- Takes 92 N m from a pressed and keyed gear to a sprocket, at 175 rpm, either way.
- Datum: gear's middle plane, z toward the sprocket.
- Gear hub: bore 32 H7, from z = -18 to 18; key 6.35 mm square, 28.6 long. The gear goes on from the closed end, and its keyway must find the key before the press fit grips.
- Taper bearings, bore 30: inner faces at z = ±30.2. A loose spacer, bore 32.15, fills the space between hub and bearing on the closed side only.
- Seal sleeve: bore 30, z = 48.5 to 60.5.
- Sprocket: bore 28.58, hub 45 long, 6.35 key, flush with the shaft end at z = 118. It pulls sideways with 2,500 N at z = 96.
- Closed cover at z = -50.5.
- Yearly need: 1,000.

The sprocket decides the strength. Its 2,500 N acts 66 mm beyond the inner face of the near bearing and makes 164 N m there. In a 30 mm seat that is 62 MPa, and it reverses with every turn. The corner between seat and collar lies just there, and even with its 0.6 mm radius it about doubles the stress, to some 125 MPa. Cold-drawn C45 stands about 200 MPa of reversed bending in a shaft of this size, so it holds 1.6 times over: enough, but not with ease. A sharp corner would raise the 62 MPa some two and a half times, to 155 MPa, and leave only 1.3. The corner at the collar's other face has the same radius. Both clear their neighbours: the bearing's corner is 1 mm and the chamfer in the gear's bore 0.8 mm.

With no spacer on the sprocket side, the shaft has its own 38 mm collar from z = 18 to 30.2. It stops the gear on one face and the bearing on the other. Diameters fall from the collar toward both ends, so every part goes on from an end, and the shaft is turned from bar and ground at the seats.

The gear seat is 32.04 mm, a grip of 0.04. Ahead of it runs a 31.9 mm pilot. The key starts at z = -17.3 and the grip at z = -13, so the hub is on its key 4 mm before the press begins.

The outer end steps down to 28.57 mm at z = 64.5, with a 44 mm keyway open at the end.

The model, in build123d:

```python
"""Output shaft."""

from math import sqrt
from build123d import *

GEAR_FACE = 46
GEAR_BORE = 92
THICK, MEDIUM, THIN = 0.25, 0.13, 0.08  # shim leaves of 0.010, 0.005 and 0.003 in
SHIM = THICK + MEDIUM + THIN
HUB_W = 36
HUB_BORE = 32
GEAR_BEARING = dict(bore=30, od=62, width=17.25, cone=16, cup=14, rollers=16, roller=7.5, race=13.856, lean=11.927, apex=-100.123, reach=111.295)
GEAR_CARRIER = dict(d=124, flange=6.5, circle=107, start=0, seal=52, shaft=30,
                    screw=19.05, bore=GEAR_BORE, play=0.01, spigot=6, hub=76, cup_z=1, shoulder=55, floor=4, bearing=GEAR_BEARING)
OUTPUT_D, OUTPUT_STEP, OUTPUT_END, OUTPUT_KEY, OUTPUT_KEYWAY = 28.57, 64.5, 118, 6.35, 44
CONE_GRIP = 0.02
GEAR_GRIP = 0.04
COLLAR_D = 38
COLLAR_FILLET = 0.6  # at both faces; clears the bearing's 1 mm corner and the gear's 0.8 mm chamfer
KEY_L, KEY_Z, PILOT_D, PILOT_Z = 28.6, -3, 31.9, -13  # the gear slides over a pilot onto its key before the press fit grips
GEAR_CONE = GEAR_FACE + SHIM + GEAR_CARRIER["cup_z"] - GEAR_BEARING["width"]
OUTPUT_TAIL = 47.5


def keyway_floor(d, key):
    """From the shaft's axis: the keyway is half a key deep at its sides."""
    return (sqrt(d**2 - key**2) - key) / 2


def output_outline():
    """Two runs of corners, from the extended and from the blind end in to the rim of the collar."""
    seat, r, hub, pilot = (GEAR_BEARING["bore"] + CONE_GRIP) / 2, OUTPUT_D / 2, (HUB_BORE + GEAR_GRIP) / 2, PILOT_D / 2
    extended = [(r - 1, OUTPUT_END), (r, OUTPUT_END - 1), (r, OUTPUT_STEP), (seat, OUTPUT_STEP - 2), (seat, GEAR_CONE), (COLLAR_D / 2, GEAR_CONE)]
    blind = [(seat - 0.5, -OUTPUT_TAIL), (seat, 0.8 - OUTPUT_TAIL), (seat, 1 - GEAR_CONE), (pilot, 3.5 - GEAR_CONE),
             (pilot, PILOT_Z - 1), (hub, PILOT_Z), (hub, HUB_W / 2), (COLLAR_D / 2, HUB_W / 2)]
    return extended, blind


extended, blind = output_outline()
with BuildPart() as shaft:
    with BuildSketch(Plane.XZ) as section:
        Polygon((0, -OUTPUT_TAIL), *blind, *extended[::-1], (0, OUTPUT_END), align=None)
        fillet([section.vertices().sort_by_distance(corner)[0] for corner in (extended[-2], blind[-2])], COLLAR_FILLET)
    revolve(axis=Axis.Z)
    with BuildSketch(Plane.YZ.offset(keyway_floor(HUB_BORE, OUTPUT_KEY))), Locations((0, KEY_Z)):
        SlotCenterToCenter(KEY_L, OUTPUT_KEY, rotation=90)
    with BuildSketch(Plane.YZ.offset(keyway_floor(OUTPUT_D, OUTPUT_KEY))), Locations((0, OUTPUT_END)):
        SlotOverall(2 * OUTPUT_KEYWAY, OUTPUT_KEY, rotation=90)
    extrude(amount=OUTPUT_KEY, mode=Mode.SUBTRACT)

result = shaft.part
```
